People carry a lantern by this part and hang it from a 6 mm hook. It turns in two 3.4 mm holes in the outer faces of the frame's thin steel side tubes, 64.3 mm to either side of the centre, with 15 mm of free depth behind each; from the holes' height as zero, a pull loop on the lantern's top can stand up to 120 mm high on the centre line. It has to carry 30 N, four times the lantern's weight, swing at least 90 degrees to each side, stay in its holes without other parts, and last outdoors; 100,000 a year.

The load sets the wire. If the tubes give no help, each side carries 15 N at 64.3 mm from the peak, or 965 N mm. In 3 mm wire, with a section modulus of 2.65 mm3, that makes about 365 MPa. Mild steel could yield, so I use spring steel, bent on a wire bender and painted.

Spring steel also keeps the bail in place. The ends point inwards and reach about 14 mm into the tubes. Each shoulder is bent 8 degrees further than it will stand, so the fitted bail presses its ends inwards, by my estimate with about 8 N. To remove it, you spread it by hand.

The arch rises to about 145 mm inside, which clears the raised pull loop by some 25 mm. Its top is bent to a peak with a 4.5 mm inside radius. A 6 mm hook settles there, so the lantern hangs on its centre.

CAD program (FreeCAD, mm):

```python
"""Bail."""

import FreeCAD as App
import Part
from FreeCAD import Vector
from math import cos, tan

BAIL_WIRE = 3
BAIL = [(50.5, 0, 0), (70.3, 0, 0, 6), (63.5, 0, 32, 30), (55, 0, 54, 60), (50, 0, 117, 26), (29, 0, 134.5, 60), (6, 0, 143.5, 8)]
BAIL_PEAK = (0, 0, 148.8, 6)


def mirrored(corners):
    return [(-x, *rest) for x, *rest in reversed(corners)]


BAIL_PATH = BAIL + [BAIL_PEAK] + mirrored(BAIL)


def rounded(corners):
    """Lines and arcs through corners in the XZ plane; the inner corners end in their radius."""
    points = [Vector(*c[:3]) for c in corners]
    edges = []
    last = points[0]
    for before, corner, after, given in zip(points, points[1:], points[2:], corners[1:]):
        way_in, way_out = (corner - before).normalize(), (after - corner).normalize()
        half = way_in.getAngle(way_out) / 2
        reach = given[3] * tan(half)
        start, end = corner - way_in * reach, corner + way_out * reach
        middle = corner + (way_out - way_in).normalize() * (given[3] / cos(half) - given[3])
        edges.append(Part.LineSegment(last, start).toShape())
        edges.append(Part.Arc(start, middle, end).toShape())
        last = end
    edges.append(Part.LineSegment(last, points[-1]).toShape())
    return Part.Wire(edges)


corners = BAIL_PATH
d = BAIL_WIRE

path = rounded(corners)
profile = Part.Wire(Part.Circle(Vector(*corners[0]), Vector(1, 0, 0), d / 2).toShape())
result = path.makePipeShell([profile], True, False, 1)
Part.show(result)
```
